The left wing of a palm-sized toy beetle: decoration that children will bend. It does not move. Datum (mm): x aft from the middle legs, y right, z up from the floor.
- Carried by two 1.0 mm studs at (−14.2, −7.8) and (−14.4, −12.2), on pads at about z 34.3 and 30.1. Once the wing is on, the studs are melted down to heads 2.2 across.
- Shell ahead: rear edge at x −15.5 on top and about −16.0 at the flank (y −12.4), where the wing may run under it.
- Domed body below: 33 wide, top at z 37.3, tail at x 32. The wing must pass over it and stand well beyond the tail.
- A mirror-image right wing laps over it across the centre line, its underside 0.4 above this one's.
- Light must show through.
- Room: x to 55, y to −40, z to 45.
- 100,000 a year.

With only 0.4 mm between the two wings' undersides, the wing must be thin: 0.25 mm film leaves 0.15 mm of air at most. Moulding that thickness over a length of 60 mm would be hard to fill. Clear polypropylene film is thermoformed instead and trimmed afterwards. It bends again and again without cracking.

The surface is part of a cone that widens from the root toward the tip. A cone curves one way only, so the film bends to it with hardly any stretching and keeps its thickness. The curve also stiffens the part that overhangs, which ends at x 43.8, nearly 12 mm beyond the body's tail.

Two 1.1 mm holes drop over the studs and stop the wing turning. The melted heads, twice as wide as the holes, hold it down. The front edge runs under the shell ahead at the flank. On top, where there is no room beneath, it steps back to x −15.2 and stays just clear.

The part in CadQuery (millimetres):

```python
"""Left wing."""

import math
import cadquery as cq

FAR = 60  # beyond every piece
ABDOMEN_AXIS_Z = 17.5
WING_THICK = 0.25
WING_ROOT_X, WING_ROOT = -14, (16.2, 19.2)  # half width and height above the abdomen's axis
WING_TIP_X, WING_TIP_Z, WING_TIP_R = 45, 40.1, 64
WING_X, WING_SLOPES = (-20, 48), range(-78, 79, 6)  # how far the cone reaches, along and across
WING_FRONT = [(-14.6, 14.3), (-16.2, 12.4), (-16.0, 8.0), (-15.2, 6.0), (-15.2, -1.8)]  # under the thorax at the flank, just behind its edge on the back
WING_EDGE = [(-3, 19.8), (10, 23.3), (24, 23.6), (35.8, 20.3), (42.3, 13.2), (43.8, 5.7), (41.7, -1.7), (36.2, -8.0), (27, -11.2), (14, -10.9), (0, -7.4)]
STUDS = [(-14.2, 7.8), (-14.4, 12.2)]
STUD_HOLE_D = 1.1


def polar(r, degrees):
    return r * math.cos(math.radians(degrees)), r * math.sin(math.radians(degrees))


def wing_point(x, slope, lift=0.0):
    """A point of the cone whose lines join the root's ellipse to the tip's arc where both have that slope; lift moves it off the face."""
    (up, out), (wide, high) = polar(1, slope), WING_ROOT
    reach = math.hypot(wide * out, high * up)
    root = cq.Vector(WING_ROOT_X, wide**2 * out / reach, ABDOMEN_AXIS_Z + high**2 * up / reach)
    line = cq.Vector(WING_TIP_X, WING_TIP_R * out, WING_TIP_Z + WING_TIP_R * (up - 1)) - root
    normal = cq.Vector(0, out, up)
    return root + line * ((x - WING_ROOT_X) / line.x) + normal * (lift * math.hypot(1, line.dot(normal) / line.x))


def wing_form(lift=0.0):
    """The cone that the film lies on, or with lift its upper face."""
    sections = []
    for x in WING_X:
        points = [wing_point(x, slope, lift).toTuple()[1:] for slope in WING_SLOPES]
        section = (
            cq.Workplane("YZ", origin=(x, 0, 0))
            .spline(points, parameters=[float(slope) for slope in WING_SLOPES])
            .lineTo(points[-1][0], -FAR)
            .lineTo(points[0][0], -FAR)
            .close()
        )
        sections.append(section.val())
    return cq.Workplane(obj=cq.Solid.makeLoft(sections, True))


def wing_outline():
    return (
        cq.Workplane("XY")
        .spline([WING_FRONT[0], *WING_EDGE, WING_FRONT[-1]])
        .polyline(WING_FRONT[-2:0:-1], includeCurrent=True)
        .close()
    )


def make_right_wing():
    form, top = wing_form(), wing_form(WING_THICK)
    stud_holes = cq.Workplane("XY").pushPoints(STUDS).circle(STUD_HOLE_D / 2).extrude(WING_TIP_Z)
    return wing_outline().extrude(WING_TIP_Z + 2).intersect(top).cut(form).cut(stud_holes)


right = make_right_wing()

result = right.mirror("XZ")
```
